Close the centre of a cast scooter wheel on a patrol robot, so that water and fingers stay off the axle nut. The wheel's boss is 52 mm across and has a 40 mm bore, free for 10 mm below its face. In it lie a 35 mm washer, whose top is 5 mm below the face, and a nut 28 mm over its corners. The axle's end stands 5 mm above the face. The tyre's flank is 10 mm above the face, and the cap should not stick out past it. It carries no load, but must stay on over door strips and come off for service. Two per robot make 400 a year.

The cap must hold without screws, so it is a press fit: a spigot of 40.04 mm goes 8 mm into the 40 mm bore. Turning from 6061 bar gives that fit directly, and at 400 a year a mould wouldn't pay.

The spigot is hollow, 36 mm inside, and so passes round the 35 mm washer. The hollow ends 6.5 mm above the face, which leaves 1.5 mm over the axle's end. The top is 2.5 mm thick and lies 9 mm above the face, within the tyre's flank, with a 5 mm radius on its edge. At 56 mm the head overhangs the boss by 2 mm all round, which gives a lever something to lift.

The model, in build123d:

```python
"""Hub cap."""

import math
from functools import cache
from build123d import *

HUB_NOSE = 40


def corners(points):
    """A closed outline through (u, v) points; a third number rounds that corner, or chamfers it if negative."""
    ends, edges = [], []
    for k, (u, v, *size) in enumerate(points):
        p, size = Vector(u, v), size[0] if size else 0
        a, b = ((Vector(*points[(k + i) % len(points)][:2]) - p).normalized() for i in (-1, 1))
        half = math.acos(max(-1, min(1, a.dot(b)))) / 2
        back = size / math.tan(half) if size > 0 else -size
        ends.append((p + a * back, p + b * back, p + (a + b).normalized() * (size / math.sin(half) - size) if size > 0 else None))
    for (start, end, mid), (following, *_) in zip(ends, ends[1:] + ends[:1]):
        if (end - start).length > 1e-6:
            edges.append(Edge.make_three_point_arc(start, mid, end) if mid is not None else Edge.make_line(start, end))
        if (following - end).length > 1e-6:
            edges.append(Edge.make_line(end, following))
    face = Face(Wire(edges))
    return face if face.normal_at().Z > 0 else -face


def turned(*points):
    """The section of a round piece, from (diameter, z) points."""
    return Plane.XZ * corners([(d / 2, *rest) for d, *rest in points])


CAP_D = 56


@cache
def make_hub_cap():
    with BuildPart() as cap:
        revolve(turned((36, -8, -0.3), (HUB_NOSE + 0.04, -8, -0.6), (HUB_NOSE + 0.04, 0), (CAP_D, 0, -0.3), (CAP_D, 9, 5), (0, 9), (0, 6.5), (36, 6.5)), Axis.Z)
    return cap.part


result = make_hub_cap()
```
